Release button for a spring clamp in a terminal block. A fitter presses it with a 3.5 x 0.6 mm screwdriver. Datum: middle of its top face at rest; x toward the wire, z up.

- Shaft: 4.1 x 3.2 mm down to a step at z = -3.5. Both end walls bulge inward by 0.25 mm at a radius of about 4.5 mm.
- Below the step the shaft runs from x = -0.4 to 1.8, still 3.2 mm wide.
- At z = -6.7 it opens into a chamber 4.4 mm wide that reaches x = 2.5.
- The spring's leg lies at x = 2.1, z = -10.0, falling 11 degrees toward the wire. It must be pushed down 1.8 mm and no further; it returns the button with about 11 N.
- The spring's loop, 1.73 mm in outer radius, is centred at x = -1.2, z = -8.5 and must stay clear.
- The button goes in from above and must not fall out, even without the spring.
- V-0 plastic, easy to see; 2,000,000 a year.

Because the leg to be pushed lies off to one side of the shaft, the button is a head with an offset stem. It is injection moulded in orange PA6-GF30 V-0; the glass keeps the thin stem stiff.

The head is 3.9 x 3.0 mm and 1.7 mm high, so it meets the step after 1.8 mm. Its ends are hollowed to follow the bulging walls. A trough 0.4 mm deep runs lengthwise for the 3.5 mm blade, which is too wide for the cross slot, 3 mm long.

The stem steps toward the wire to pass the spring's loop and ends in a rounded nose at x = 2.1. The nose reaches further out than the shaft, so the button goes in tilted.

To stay captive, the stem is forked by a 1.3 mm gap, and each leg has a barb 0.4 mm proud that catches about 0.3 mm under the chamber's roof. Snapping in strains a leg by 1.5 x 0.85 x 0.33 / 5.1², about 1.6 %.

CAD program (build123d, mm):

```python
"""Pusher. Origin: the middle of its top. It goes in tilted; its two legs spring apart and put their barbs under the chamber's roof."""

from math import radians, tan
from build123d import *

HEIGHT = 35.3
DRAFT = 0.5
CORNER = 0.15
PLAY = 0.1
PUSHER_X, PUSHER_L, PUSHER_W = 13.5, 3.9, 3
PUSHER_TOP = HEIGHT - PLAY
HEAD_H, FORK_GAP, BARB = 1.7, 1.3, 0.4
STEM_X, HEEL_X, HEEL_Z = 13.3, 14.1, 27.4
NOSE_X, NOSE_Z, NOSE_L, NOSE_RISE = 15.9, 24.85, 1.1, 1
BLADE_SLOT, BLADE_DEPTH, TROUGH_R, TROUGH_DEPTH = 1, 0.9, 1.3, 0.4
SCALLOP_R, SCALLOP = 4.6, 0.25
CHAMBER_ROOF = 28.5


def left(corners):
    """The same corners mirrored to the other side."""
    return [(-x, *rest) for x, *rest in reversed(corners)]


def profile(corners, radius=CORNER):
    """A face through the corners; those without a radius of their own take the common one."""
    with BuildSketch() as face:
        with BuildLine():
            FilletPolyline([c[:2] for c in corners], radius=[c[2] if len(c) > 2 else radius for c in corners], close=True)
        make_face()
    return face.sketch


def level(z):
    return Plane.XY.offset(z)


def slope(depth, angle=DRAFT):
    return depth * tan(radians(angle))


def head_plan(play=0):
    """The pusher's head from above; the shaft's end walls bulge into its ends."""
    with BuildSketch() as plan:
        Rectangle(PUSHER_L + 2 * play, PUSHER_W + 2 * play)
        with GridLocations(PUSHER_L + 2 * (SCALLOP_R - SCALLOP), 0, 2, 1):
            Circle(SCALLOP_R - play, mode=Mode.SUBTRACT)
    return plan.sketch


outer, neck, barb = PUSHER_X + PUSHER_L / 2 - SCALLOP, PUSHER_TOP - HEAD_H, CHAMBER_ROOF - PLAY / 2
flank = [(PUSHER_W / 2, NOSE_Z), (PUSHER_W / 2 + BARB, barb - 2 * PLAY), (PUSHER_W / 2 + BARB, barb), (PUSHER_W / 2, barb), (PUSHER_W / 2, neck)]
gap = [(FORK_GAP / 2 + slope(neck - NOSE_Z), NOSE_Z), (FORK_GAP / 2, neck)]
with BuildPart() as pusher:
    with BuildSketch(Plane.XZ), Locations((-PUSHER_X, -PUSHER_TOP)):
        add(profile([(outer, neck, 0), (outer, barb, 0), (NOSE_X, barb), (NOSE_X, NOSE_Z, 0.3), (NOSE_X - NOSE_L, NOSE_Z + NOSE_RISE, 1),
                     (HEEL_X, HEEL_Z, 2), (HEEL_X, barb, 2), (STEM_X, neck, 0)]))
    extrude(amount=PUSHER_W, both=True)
    with BuildSketch(Plane.YZ), Locations((0, -PUSHER_TOP)):
        Polygon(*flank, *left(flank), align=None)
        Polygon(*gap, *left(gap), align=None, mode=Mode.SUBTRACT)
    extrude(amount=PUSHER_L, both=True, mode=Mode.INTERSECT)
    with BuildSketch(level(-HEAD_H)):
        add(head_plan())
    extrude(amount=HEAD_H, taper=DRAFT)
    Box(BLADE_SLOT, PUSHER_W, 2 * BLADE_DEPTH, mode=Mode.SUBTRACT)
    with Locations((0, 0, TROUGH_R - TROUGH_DEPTH)):
        Cylinder(TROUGH_R, PUSHER_L, rotation=(0, 90, 0), mode=Mode.SUBTRACT)

result = pusher.part
```
